Please design the plate that shows the name and rated load on a gym bench. It goes on top of the rear crossbar, a painted 75 mm square steel tube with a 3 mm wall. The flat of that face is 63 mm wide. Between the post's weld and the rubber end shoe about 200 mm of its length is free.

The end shoes go on first, so the inside of the tube cannot be reached. Feet brush against the plate, and cleaners wipe it daily with disinfectant. It must stay legible, lie flat and have no sharp corners. We need 2,000 a year.

Daily disinfectant and scuffing rule out a printed sticker, so this is 1.5 mm stainless 304 sheet, left bright. It is laser cut, which needs no die, and tumbled to take off the burr.

A blank plate would show neither the name nor the rated load, so both are laser engraved between the rivets, 0.2 mm deep to outlast scuffing and disinfectant. This is done before tumbling, which then smooths the letters' edges too. The letters are a little over 8 mm high and read from behind the bench. The longest line is under 110 mm, and the rivets at the two ends are 140 mm apart. The bench is rated for 4450 N, about 454 kg, which the plate rounds down to 450 kg.

At 158 × 58 mm it uses most of the free length and stays on the 63 mm flat, clear of the tube's rounded corners. The plate's own corners have 8 mm radii so that they do not catch a shoe or a cloth.

The tube is closed to tools from inside, so the plate is held by four 4 mm blind rivets, one near each corner. Their 4.5 mm holes are 9 mm from the edges, a little over two rivet diameters, and leave some play for the position of the holes in the tube.

The model, in CadQuery:

```python
"""Nameplate."""

import cadquery as cq

NAME_LENGTH = 158
NAME_WIDTH = 58
NAME_PLATE = 1.5
NAME_HOLE = 4.5
RIVET_EDGE = 9
MARKING = "ADJUSTABLE\nWEIGHT BENCH\nMAX LOAD 450 kg"
LETTER_SIZE = 12  # the font's size; its capitals are a little over 8 high
ENGRAVING = 0.2

result = (
    cq.Workplane("XY")
    .box(NAME_WIDTH, NAME_LENGTH, NAME_PLATE, centered=(True, True, False))
    .edges("|Z")
    .fillet(8)
    .faces(">Z")
    .workplane(origin=(0, 0, NAME_PLATE))
    .rarray(NAME_WIDTH - 2 * RIVET_EDGE, NAME_LENGTH - 2 * RIVET_EDGE, 2, 2)
    .hole(NAME_HOLE)
    .transformed(rotate=(0, 0, 90))  # the lines run along the plate
    .text(MARKING, LETTER_SIZE, -ENGRAVING)
)
```
